When the rod of a small oil cylinder in a prosthetic ankle moves in, the oil that it displaces pushes this free-sliding part along a 12 mm aluminium bore. Oil is on one side and vented air on the other. It travels 39 mm in use, and between its stops the bore gives it 59.5 mm, its own length included, of which at least 52 mm must remain as travel.

The last 0.6 mm at the air end is only 11.8 mm across. The part must follow the oil's suction, which is less than 1 bar, without sticking or leaking, at every step. The oil is between 0 and 90 °C and may reach 1 MPa. Five are needed a year.

Low friction matters most, because every bit of drag is taken from less than 1 bar of suction. Acetal slides on aluminium without scoring it, is light, and turns in minutes.

The diameter is 11.88 mm. From 20 to 90 °C acetal grows by about 11.88 × 0.00011 × 70 = 0.09 mm and the bore by 0.02 mm, so some 0.05 mm of the 0.12 mm play remains and the piston can't seize.

It is 7 mm long, which leaves 52.5 mm of travel and still keeps it from tilting. A groove in the middle, 1.4 mm wide on a 10.4 mm root, takes a soft O-ring of 1 mm cord, squeezed by about a fifth. The air end has a 0.8 mm chamfer, which clears the narrower last 0.6 mm of the bore. The oil end has a 0.4 mm chamfer.

The model, in build123d:

```python
"""Accumulator piston."""

from build123d import *

LEAD_IN = 0.4
SMALL_GROOVE_W = 1.4
POCKET_D = 12
PLUG_GROOVE_D = 10.4
FLOAT_L = 7
FLOAT_NOSE = 0.8


def turned(profile, plane=Plane.XY, mode=Mode.ADD):
    """Revolves (radius, height) corners about a plane's normal."""
    revolve(plane * Face(Wire.make_polygon([(r, 0, z) for r, z in profile])), Axis(plane.origin, plane.z_dir), mode=mode)


def groove(radius, root, z, width):
    """The corners of a groove round z, on a profile that rises."""
    return [(radius, z - width / 2), (root, z - width / 2), (root, z + width / 2), (radius, z + width / 2)]


r = POCKET_D / 2 - 0.06
with BuildPart() as piston:
    turned([(0, 0), (r - LEAD_IN, 0), (r, LEAD_IN), *groove(r, PLUG_GROOVE_D / 2, FLOAT_L / 2, SMALL_GROOVE_W), (r, FLOAT_L - FLOAT_NOSE), (r - FLOAT_NOSE, FLOAT_L), (0, FLOAT_L)])

result = piston.part
```
